- Four lamps on a small board light four icons on a drone's back. Light from one lamp must not show in the next icon.
- Datum: middle of the four lamps, on the board's top face.
- Lamps at x ±3.05, y ±3.1.
- Above them, a block 10.2 x 13.4 mm in the outer shell ends 1.4 mm over the board. It has four light wells, 3.4 x 4.9 mm, centred at x ±2.35, y ±3.1.
- The board's edges lie at x ±7.6 and y -7.7.
- Two screw heads, 2.7 mm across, sit at x ±5.2, y 10.5.
- The gap varies a little from one shell to the next. The part must stay on the board when the shell is lifted off.
- 100,000 a year, indoor temperatures.

A gap that varies calls for something soft, so I use black foam: it blocks light and takes up the differences. It is 2 mm thick and squeezed to 1.4 mm, a 30% squeeze that keeps it pressed against the block.

The outline is 15.2 x 15.4 mm. It lines up with three edges of the board, which makes it easy to place by hand, and reaches 1 mm past the block at front and rear. The screw heads stay clear by about 1.4 mm.

A 3 mm hole surrounds each lamp. That leaves about 3 mm of foam between neighbouring holes, more than the 1.3 mm walls between the wells above. Steel-rule die cutting makes outline and holes in one stroke from adhesive-backed sheet, and the adhesive keeps the foam on the board.

The model, in build123d:

```python
"""Light baffle."""

from build123d import *

LAMP_X, LAMP_DY = 3.05, 3.1
LAMPS = [(x * LAMP_X, y * LAMP_DY) for y in (1, -1) for x in (-1, 1)]
KEYS_W = 15.2
BAFFLE_L = 15.4
BAFFLE_T = 2
BAFFLE_HOLE = 3
width = KEYS_W
length = BAFFLE_L
thickness = BAFFLE_T
holes = LAMPS
hole_d = BAFFLE_HOLE
corner = 1

with BuildPart() as bare:
    with BuildSketch():
        RectangleRounded(width, length, corner)
        for at in holes:
            with Locations(at):
                Circle(hole_d / 2, mode=Mode.SUBTRACT)
    extrude(amount=thickness)

result = bare.part
```
